The top of a drone's battery case must close it and carry the 20 g pack under the aircraft, with 5 N in a hard landing. Heights count from the ledge in the ABS tray on which it rests, lengths from the bay's front face: the tray is 27 mm wide inside and ends 55.6 mm aft, the bay's roof is at 3.7, and three pairs of hooks, 6 mm long and starting at 8.5, 24.5 and 42.5, have lips from 1.2 to 2.3 high that reach in to 8.2 mm from the middle, with their backs 9.5 out; the aft 2.2 mm of each lip flares away by about 0.5 mm as a mouth. Below, on ribs of the tray, lies a 0.8 mm circuit board, its top at -1.4 and its front edge at 1.3, with 1.6 mm holes 9.6 to each side at 8.9; under it, two sockets open forward, from 4.4 to 10 right and from 2.55 to 10.05 left, and the front round them must be closed. Owners slide the pack in from aft without looking, and 200,000 are needed a year.

I mould it in ABS like the tray, so that the two can be welded along the ledge. The plate is 1 mm thick, with 0.05 mm round its edge.

On it stands a rail with a neck 16 mm wide and a flange 18.6 mm wide, 0.2 mm clear of the hooks at each side. The flange overlaps each lip by 1.1 mm. If one pair of hooks took all 5 N, each side would carry 2.5 N at most 1.3 mm from the neck: 3.3 N mm on a flange 1 mm thick and, ahead of the hook's flared mouth, 3.8 mm long, or about 5 MPa, where ABS yields at about 40. The nose tapers by 1.2 mm a side over 3 mm and is ramped below, so it finds the hooks unseen. The rail is hollow from beneath, which keeps the walls even.

Two posts press on the board, and their pins enter its holes. An apron at the front fills the space above and between the sockets. Slides from both sides form the groove under the flange.

The part in FreeCAD (millimetres):

```python
"""Battery lid. Its rail slides in the aircraft's hooks.

The tray's ledge is at z = 18.3 and the bay's front face at y = -7.5; +y points aft and +x to the left.
"""

import math
import FreeCAD as App
import Part
from FreeCAD import Vector

WALL = 1.0
DRAFT = 0.75
PLAY = 0.2
Z_UNDER = 22
Z_PART = 29
HULL_DRAFT = 7
BATTERY_PLAN = [(15.8, -25), (15.8, 22), (14.5, 45.8), (12.8, 48.8), (8.5, 50.4)]  # half the outline from above, at height Z_PART
STERN = [(39.5, 3.6), (45.5, 5.6), (47.7, 10), (51.5, 27)]
CLEARANCE = 1.6
BOSS_D = 3
BOARD_T = 0.8
BAY_Y = -7.5
Z_BATTERY, Z_LID = Z_UNDER - PLAY, 18.3
RAIL_NECK, RAIL_FLANGE, HOOKS, HOOK_L = 8, 9.3, (1, 17, 35), 6
RAIL_NOSE = 3
RAIL_TAPER = 1.2
HOOK_FLARE = 0.6
RAIL_FRONT, RAIL_REAR = BAY_Y + PLAY, HOOKS[-1] + HOOK_L + 1.5
Z_CHARGER = 16.1
CHARGER_FRONT = -6.2
CHARGER_PEGS = [(sx * 9.6, 1.4) for sx in (1, -1)]
PLUG_X = -7.2
PLUG_W = 5.6
USB_X = 6.3
USB_W = 7.5


def tan(angle):
    return math.tan(math.radians(angle))


def post(x, y, z0, z1, d):
    """A round post, d across, from z0 down to z1."""
    return Part.makeCylinder(d / 2, z0 - z1, Vector(x, y, z1))


def prism(points, z0, z1):
    """A block with this outline, from z0 up to z1."""
    corners = [Vector(x, y, z0) for x, y in points]
    return Part.Face(Part.makePolygon(corners + corners[:1])).extrude(Vector(0, 0, z1 - z0))


def tapered_prism(points, z0, z1, draft=DRAFT):
    """A block with this anticlockwise outline at z0, that narrows toward z1."""
    ends = []
    for z, by in ((z0, 0), (z1, abs(z1 - z0) * tan(draft))):
        corners = [Vector(x, y, z) for x, y in inward([points[-1], *points, points[0]], by)[1:-1]]
        ends.append(Part.makePolygon(corners + corners[:1]))
    return Part.makeLoft(ends, True, True)


def rib(x0, x1, y0, y1, z0, z1, draft):
    """A block with these sides at z0, that narrows toward z1 below."""
    by = (z0 - z1) * tan(draft)
    # a wedge narrows along its y axis, so it is drawn lying down and then stood up
    block = Part.makeWedge(x0 + by, z1, -y1 + by, -y1, x0, x1 - by, z0, -y0 - by, -y0, x1)
    block.rotate(Vector(0, 0, 0), Vector(1, 0, 0), 90)
    return block


def inward(points, by):
    """An open run of points, moved to its left."""
    points = [Vector(x, y, 0) for x, y in points]
    ways = [(b - a).normalize() for a, b in zip(points, points[1:])]
    turns = zip([ways[0], *ways], [*ways, ways[-1]])
    moved = [p + Vector(0, 0, 1).cross(a + b) * (by / (1 + a.dot(b))) for p, (a, b) in zip(points, turns)]
    return [(p.x, p.y) for p in moved]


def plan_outline(plan, inset):
    half = inward([(0, plan[0][1]), *plan, (0, plan[-1][1])], inset)[1:-1]
    return [*half, *((-x, y) for x, y in half[::-1])]


def rail_plan(half, inset=0):
    """The rail seen from above, with its tapered nose."""
    side = [(half - RAIL_TAPER, RAIL_FRONT + inset), (half, RAIL_FRONT + RAIL_NOSE), (half, RAIL_REAR - inset)]
    return [*side, *((-x, y) for x, y in side[::-1])]


top, under, board_top = Z_LID + WALL, Z_BATTERY - WALL, Z_CHARGER + BOARD_T
left, right, apron = USB_X + USB_W / 2, PLUG_X - PLUG_W / 2, CHARGER_FRONT - 0.05

# The plate fills the battery body's mouth at height Z_LID
wall = WALL + 0.05
mouth_front = BAY_Y + PLAY + wall + (Z_BATTERY + wall - Z_LID) * tan(0.55)
tail = Part.BSplineCurve()
tail.interpolate([Vector(0, y, z) for y, z in inward(STERN, wall)])
mouth_rear = tail.intersectCS(Part.Plane(Vector(0, 0, Z_LID), Vector(0, 0, 1)))[0][0].Y
mouth = prism(plan_outline(BATTERY_PLAN, wall + (Z_PART - Z_LID) * tan(HULL_DRAFT)), Z_LID, top)
mouth = mouth.common(Part.makeBox(60, mouth_rear - mouth_front, 3, Vector(-30, mouth_front, Z_LID - 1)))
front = Part.makeBox(2 * (RAIL_FLANGE + 3.15), 3, WALL, Vector(-(RAIL_FLANGE + 3.15), RAIL_FRONT, Z_LID))
lid = mouth.fuse(front).removeSplitter()

# Rail
neck = prism(rail_plan(RAIL_NECK), top, Z_BATTERY)
ramp = Part.Face(Part.makePolygon([
    Vector(-15, RAIL_FRONT - 1, under),
    Vector(-15, RAIL_FRONT + RAIL_NOSE, under),
    Vector(-15, RAIL_FRONT - 1, under + HOOK_FLARE),
    Vector(-15, RAIL_FRONT - 1, under),
])).extrude(Vector(30, 0, 0))
flange = prism(rail_plan(RAIL_FLANGE), under, Z_BATTERY).cut(ramp)
lid = lid.fuse(neck).fuse(flange).removeSplitter()
lid = lid.cut(tapered_prism(rail_plan(RAIL_NECK - WALL, WALL + 0.05), Z_LID - 1, under + 0.05))

# the apron shuts the front, over the sockets and between them
z_apron = Z_CHARGER + 0.05
parts = [
    Part.makeBox(left - right, apron - RAIL_FRONT, Z_LID - z_apron, Vector(right, RAIL_FRONT, z_apron)),
    rib(right + PLUG_W + 0.1, left - USB_W - 0.1, RAIL_FRONT, apron, z_apron, Z_CHARGER - 2, 0.55),
]
parts += [post(x, y, Z_LID, board_top, BOSS_D) for x, y in CHARGER_PEGS]
parts += [post(x, y, board_top, Z_CHARGER + 0.05, CLEARANCE - 0.15) for x, y in CHARGER_PEGS]
for part in parts:
    lid = lid.fuse(part)

result = lid.removeSplitter()
Part.show(result)
```
